A stainless hopper for steel blanks stands mainly on a feeder, and needs a prop at one side so that it can't tip when it is filled. Take as datum the midpoint between two M8 threads in the deck, which are 220 mm apart along the hopper's side. The hopper's 2 mm side wall slopes outward over the deck: 163 mm inward of the datum at 443 mm height, 11 mm outward at 628 mm. The feeder's edge is 37 mm inward and 365 mm high, and must stay free. The prop takes up to 250 N downward where it meets the wall. 40 a year are needed.

The prop must pass outside the feeder and then reach back under the slope. One sheet with two bends does both: a foot on the deck, an upright 9 mm clear of the feeder's edge, and a top flange that runs 71 mm back to meet the wall 514 mm up.

I take 3 mm stainless 304, laser-cut and bent, since it is welded to a stainless wall and then needs no coating. The width of 310 mm leaves 45 mm beyond the centre of each 9 mm foot hole and gives a long weld on the thin wall.

A window of 210 × 265 mm in the upright leaves two 50 mm strips, and these are the weakest section. If the hopper gave no help against bending, 250 N at 70 mm would put 17.5 N m on 100 × 3²/6 = 150 mm³. That is 117 MPa, against a yield of about 205 MPa.

CAD program (CadQuery, mm):

```python
"""Hopper leg. X points outward from the hopper, Y along its side and Z up; the datum between the deck's two threads lies at (25, 0, 972)."""

import cadquery as cq

CLEAR = {2: 2.4, 3: 3.4, 4: 4.5, 5: 5.5, 6: 6.6, 8: 9, 10: 11, 12: 13.5, 16: 17.5}
DECK = 972
HOPPER_X = 293
HOPPER_HALF = (259, 282)
HOPPER_KNEE = 1600
OUTLET = 85
OUTLET_Z = 1415
LEG_X, LEG_Y, LEG_TOP, LEG_T, LEG_FEET = 516, (62, 372), 1486, 3, (-110, 110)

HOPPER_SLOPE = (HOPPER_HALF[0] - OUTLET) / (HOPPER_KNEE - OUTLET_Z)

half, touch = (LEG_Y[1] - LEG_Y[0]) / 2, HOPPER_X + OUTLET + HOPPER_SLOPE * (LEG_TOP - OUTLET_Z) - LEG_X

# The bent sheet: inside radius LEG_T, outside radius 2 * LEG_T
leg = (
    cq.Workplane("XZ")
    .moveTo(45, DECK + LEG_T)
    .lineTo(LEG_T, DECK + LEG_T)
    .tangentArcPoint((-LEG_T, LEG_T))
    .lineTo(0, LEG_TOP - 2 * LEG_T)
    .tangentArcPoint((-2 * LEG_T, 2 * LEG_T))
    .lineTo(touch, LEG_TOP)
    .lineTo(touch, LEG_TOP - LEG_T)
    .lineTo(-2 * LEG_T, LEG_TOP - LEG_T)
    .tangentArcPoint((LEG_T, -LEG_T))
    .lineTo(-LEG_T, DECK + 2 * LEG_T)
    .tangentArcPoint((2 * LEG_T, -2 * LEG_T))
    .lineTo(45, DECK)
    .close()
    .extrude(half, both=True)
)

# The window in the web
window = (
    cq.Workplane("YZ")
    .center(0, (1090 + 1355) / 2)
    .rect(210, 1355 - 1090)
    .extrude(10, both=True)
    .edges("|X and <Z")
    .fillet(30)
    .edges("|X and >Z")
    .fillet(6)
)

# The screw holes in the foot
holes = (
    cq.Workplane("XY", origin=(0, 0, DECK))
    .pushPoints([(25, y) for y in LEG_FEET])
    .circle(CLEAR[8] / 2)
    .extrude(LEG_T)
)

result = leg.cut(window).cut(holes)
```
